12,000 of these a year: the tray of a restaurant delivery robot, four to a robot. It carries 10 kg of dishes on a flat area of at least 400 × 350 mm. It is wiped with wet cloths and must keep spills in.

Datum: midway between the side rails, at the underside of the tray's floor, x forward.
- Rails: vertical faces 429 mm apart. The M5 button heads of the rails' screws stand 2.75 in from these faces, between x −17 and 117, and reach down to z 12.75. The tray slides in beneath them.
- Support: three aluminium bars across the robot, 20 wide, 8 high and 423 long, tops at z 0, at x −188, −52 and 188. Each has M3 threads at y ±96.
- On top lies a loose rubber pad, 1.5 thick with 0.9 mm waves. It must lie flat and not slide out.

The robot turns on the spot about a point at x 45, in a 700 mm aisle. No corner may reach further than 350 mm from that point.

Twelve thousand a year with a rim and ribs means a mould. ABS in dark grey needs no finish.

The tray is 515 × 426 mm, which leaves 1.5 mm to each rail. Square rear corners would lie 366 mm from the turning point. Rounded to 52 mm they reach 349.

The floor is 4 mm thick. Eight ribs, 4 deep, run fore and aft underneath and stiffen the floor between the bars, where the longest gap is 220 mm from bar to bar. They are interrupted at each bar, so the floor itself lies on the metal.

The rim rises 8 mm above the floor and still stands 5.6 above the pad's waves. It holds pad and spills, and its top is rounded for wiping. At z 12 it passes 0.75 under the heads of the rail screws, so it can't be made higher. Six countersunk holes keep the M3 heads below the pad. The front edge has a notch 32 deep.

The part in build123d (millimetres):

```python
"""Tray."""

from build123d import *

WALL = 3  # the rim's inner face starts 0.5 further in than this
SIDES = (1, -1)  # left, right
TRAY = [(-265, 60, 400), (-252, 213, 52), (250, 213, 55), (250, 72, 14), (218, 50, 10)]  # half outline: x, y, corner radius
RIM_UP, RIM_DOWN, RIM_EDGE = 12, 2, 0.9  # the rounded rim stands 5.6 above the pad's waves
TRAY_T = 4
RIB_T, RIB_H, RIB_PITCH, RIBS = 1.8, 4, 48, 8
BAR_L, BAR_W, BAR_T = 423, 20, 8
BAR_X = (-188, -52, 188)
SUNK_D, SUNK_HOLE = 6.72, 3.6  # head of ISO 10642 M3; ISO 273 coarse
TRAY_SCREW_Y = 96  # under the pad


def both(half):
    """A whole outline from its left half."""
    return [*half, *((x, -y, *rest) for x, y, *rest in reversed(half))]


def rounded_polygon(corners, inset=0.0):
    """A face through corners (x, y, radius)."""
    turn = sum(a[0] * b[1] - a[1] * b[0] for a, b in zip(corners, [*corners[1:], corners[0]]))
    with BuildSketch(mode=Mode.PRIVATE) as outline:
        Polygon(*[c[:2] for c in corners[::1 if turn > 0 else -1]], align=None)
        for x, y, radius in corners:
            if radius:
                fillet(outline.vertices().sort_by_distance((x, y, 0))[0], radius)
        if inset:
            offset(amount=-inset)
    return outline.sketch.face()


TRAY_SCREWS = [(x, side * TRAY_SCREW_Y) for x in BAR_X for side in SIDES]

with BuildPart() as tray:
    for amount in (RIM_UP, -RIM_DOWN):
        with BuildSketch():
            add(rounded_polygon(both(TRAY)))
        extrude(amount=amount, taper=4)
    for start, amount in ((TRAY_T, RIM_UP), (0, -RIM_UP)):
        with BuildSketch(Plane.XY.offset(start)):
            add(rounded_polygon(both(TRAY), WALL + 0.5))
        extrude(amount=amount, taper=-4, mode=Mode.SUBTRACT)
    fillet(tray.edges().group_by(Axis.Z)[-1], RIM_EDGE)
    with BuildSketch():
        with Locations((-15, 0)), GridLocations(0, RIB_PITCH, 1, RIBS):
            Rectangle(450, RIB_T)
    extrude(amount=-RIB_H, taper=2)
    with BuildSketch():  # channels for the bars
        with Locations(*[(x, 0) for x in BAR_X]):
            Rectangle(BAR_W + 1, BAR_L + 10)
    extrude(amount=-BAR_T, taper=-4, mode=Mode.SUBTRACT)
    with Locations(*[(x, y, TRAY_T) for x, y in TRAY_SCREWS]):
        CounterSinkHole(SUNK_HOLE / 2, SUNK_D / 2, counter_sink_angle=90)

result = tray.part
```
